The throwing wheel of a table tennis launcher spins at up to 23,000 rpm. Design its hub. Distances run along the axis from the middle of the tread, positive toward the motor.

- A natural rubber tyre, 56 mm outside and 16 wide, is moulded onto the hub and must stay on at full speed.
- The brass shaft tapers from 8 mm across at -2.7 to 6 mm at -12.7, then runs straight to its end at -17.7. Its last 4.5 mm have a flat 2.5 mm from the axis.
- An M3 screw with a 9 mm washer pulls the hub on from the shaft's end.
- The motor's mounting wall starts at +1.0, in a well of 16.4 mm radius. Two screw heads reach back to -1.1, within a radius of 10.5.
- The tread must lie over the motor's front bearing.
- 4,000 a year.

At 23,000 rpm the 3.5 mm of rubber outside a 49 mm hub pulls on its bond with 950 x 0.0035 x 2,408² x 0.026 = 0.5 MPa. I don't trust a bond alone with that. The rim has 24 dovetail slots, 2.5 mm deep, 4.6 wide at the root and 2.8 at the neck. A hoop 2.4 mm wide bridges them in the middle, and rubber flows beneath it. A bonding agent goes on first.

Glass-filled nylon is stiff enough and moulds these slots from both sides.

The 2.2 mm web is dished: its motor side lies at -3.2 near the axis and at +0.6 by the rim. That clears the screw heads by 2 mm and lets the rim surround the motor's well.

The bore matches the shaft's 1:5 taper, which centres the wheel without play. A flat drives it. The sleeve stands 0.3 mm past the shaft's end, so the washer always presses on the hub and draws it home.

CAD program (FreeCAD, mm):

```python
"""Wheel hub."""

import FreeCAD as App
import Part
from FreeCAD import Vector
import math

RIB_DRAFT = 0.6
RUN = 0.2
SNUG = 0.05
THROW_W = 16
THROW_HUB_D = 49
DOVETAILS, DOVETAIL_DEPTH, DOVETAIL_NECK, DOVETAIL_ROOT, HOOP_W, HOOP_T, HUB_T = 24, 2.5, 2.8, 4.6, 2.4, 1.2, 2.2  # its hub
ARBOR_D = 6
ARBOR_FLAT = 2.5
ARBOR_FLAT_L = 4.5
ARBOR_COLLAR = 8
ARBOR_DRAW = 0.3
ARBOR_END = -17.7
ARBOR_TAPER = (-12.7, -2.7)


def tan(angle):
    return math.tan(math.radians(angle))


def bent(corners):
    """A closed wire of straights and arcs through corners (point, radius)."""
    points, runs = [Vector(*p) for p, _ in corners], []
    for i, (p, (_, r)) in enumerate(zip(points, corners)):
        if r <= 0:
            runs.append((p, [], p))
            continue
        a = (points[i - 1] - p).normalize()
        b = (points[(i + 1) % len(points)] - p).normalize()
        half = a.getAngle(b) / 2
        start, end = p + a * (r / math.tan(half)), p + b * (r / math.tan(half))
        middle = p + (a + b).normalize() * (r / math.sin(half) - r)
        runs.append((start, [Part.Arc(start, middle, end).toShape()], end))
    edges = []
    for (_, arc, leave), (enter, _, _) in zip(runs, runs[1:] + runs[:1]):
        edges += arc + [Part.makeLine(leave, enter)]
    return Part.Wire(edges)


def shifted(corners, left):
    """The same corners moved to the left of their way, which is inward on an outline."""
    points, moved = [Vector(c[0], c[1], 0) for c in corners], []
    for i, (p, c) in enumerate(zip(points, corners)):
        a = (p - points[i - 1]).normalize()
        b = (points[(i + 1) % len(points)] - p).normalize()
        q = p + Vector(-a.y - b.y, a.x + b.x, 0) * (left / (1 + a.dot(b)))
        moved.append((q.x, q.y, c[2] - left * math.copysign(1, a.cross(b).z) if c[2] else 0))
    return moved


def sketch(outline, z=0, inset=0):
    return bent([((u, v, z), r) for u, v, r in shifted(outline, inset)])


def pad(outline, z0, z1, draft=0):
    """An extrusion from z0 to z1 that narrows toward z1 by its draft."""
    return Part.makeLoft([sketch(outline, z0), sketch(outline, z1, abs(z1 - z0) * tan(draft))], True, True)


def turned(profile):
    """A revolve of corners (radius, z) or (radius, z, fillet) about Z."""
    section = Part.Face(bent([((c[0], 0, c[1]), c[2] if len(c) > 2 else 0) for c in profile]))
    return section.revolve(Vector(0, 0, 0), Vector(0, 0, 1), 360)


HUB_END, HUB_FACE, HUB_KEY = ARBOR_END - ARBOR_DRAW, ARBOR_TAPER[1] - 0.5, ARBOR_END + ARBOR_FLAT_L - 0.5


def make_wheel_hub():
    """Dished round the motor's nose. The tyre is bonded to the rim, and locked in its dovetails and under the hoop that bridges them."""
    r, w = THROW_HUB_D / 2, THROW_W / 2
    root, under = r - DOVETAIL_DEPTH, r - DOVETAIL_DEPTH - 1.8
    hub = turned([(0, HUB_END), (5.2, HUB_END), (6, HUB_FACE - HUB_T, 0.8), (11.8, HUB_FACE - HUB_T), (under, 0.6 - HUB_T, 0.6), (under + 0.15, -w), (r - 0.1, -w), (r, 0), (r - 0.1, w), (under + 0.15, w),
                  (under, 0.6, 0.6), (11.4, HUB_FACE), (0, HUB_FACE)])

    dovetail = [(root, -DOVETAIL_ROOT / 2, 0.6), (r - 0.3, -DOVETAIL_NECK / 2, 0), (r + 1, -DOVETAIL_NECK / 2, 0),
                (r + 1, DOVETAIL_NECK / 2, 0), (r - 0.3, DOVETAIL_NECK / 2, 0), (root, DOVETAIL_ROOT / 2, 0.6)]
    slot = Part.makeBox(r - HOOP_T - root - 0.2, DOVETAIL_NECK, 2 * HOOP_W, Vector(root + 0.2, -DOVETAIL_NECK / 2, -HOOP_W))
    slot = slot.fuse([pad(dovetail, way * w, way * HOOP_W / 2, RIB_DRAFT) for way in (-1, 1)])
    hub = hub.cut([slot.rotated(Vector(0, 0, 0), Vector(0, 0, 1), i * 360 / DOVETAILS) for i in range(DOVETAILS)])

    arbor = Part.makeCone(ARBOR_D / 2, ARBOR_COLLAR / 2, ARBOR_TAPER[1] - ARBOR_TAPER[0], Vector(0, 0, ARBOR_TAPER[0]))
    arbor = arbor.fuse(Part.makeCylinder((ARBOR_D + RUN) / 2, ARBOR_TAPER[0] + 2 - HUB_END, Vector(0, 0, HUB_END)))
    arbor = arbor.cut(Part.makeBox(ARBOR_D - ARBOR_FLAT - SNUG, 2 * ARBOR_D, HUB_KEY - HUB_END, Vector(ARBOR_FLAT + SNUG, -ARBOR_D, HUB_END)))
    return hub.cut(arbor).removeSplitter()


result = make_wheel_hub()
Part.show(result)
```
